The battery of a toy drone lies loose in its bay and is taken out for every charge. This part goes between the battery and the roof of the bay, and leaves with the battery.

Measured from the battery's upper face:
- the face is 25 × 42 mm, with its long edges rounded to 2 mm, so that 21 mm of its width is flat; it is a soft pouch that must not be dented and swells a little with age;
- two ribs of the roof, 1 mm wide and 15.2 mm apart, run lengthwise and end 1.1 mm above it;
- between and beside them, steel screw heads reach down to 1.2 mm above it.

The door below closes against a hard stop, so this part must take up all vertical play and keep the battery from rattling in flight, without making the door hard to shut. It has to stay in place through hundreds of changes. 100,000 a year.

Something soft has to fill a gap of 1.1 mm under the ribs and still give when the pouch swells. A foam sheet 1.5 mm thick does both: the ribs squeeze it by 0.4 mm, about a quarter of its thickness. That stops the rattle, yet little force is needed to close the door, since two narrow ribs do most of the pressing.

Away from the ribs the screw heads press into the foam too, but only by about 0.3 mm. If the battery jumps in a landing, foam and not steel meets the pouch.

At 24 × 42 mm the pad covers nearly the whole face and stays 0.5 mm inside the battery's sides, so it does not catch when the battery slides in. It sticks to the 21 mm that are flat; the last 1.5 mm on each side reach over the rounding, to lie under the outer screw heads, and may stand free of the pouch. The corners are rounded to 0.8 mm against peeling.

It is die-cut from self-adhesive sheet and stuck to the battery, so it cannot be left out after a charge.

The model, in FreeCAD:

```python
"""Cell pad."""

import FreeCAD as App
import Part
from FreeCAD import Vector

CELL_PAD = (24.0, 42.0, 1.5)
FOAM_CORNER = 0.8

size = CELL_PAD
r = FOAM_CORNER

pad = Part.makeBox(size[0], size[1], size[2], Vector(-size[0] / 2, -size[1] / 2, 0))
corners = [
    e
    for e in pad.Edges
    if abs(e.BoundBox.ZLength - size[2]) < 1e-3 and e.BoundBox.XLength < 1e-3 and e.BoundBox.YLength < 1e-3
]

result = pad.makeFillet(r, corners)
Part.show(result)
```
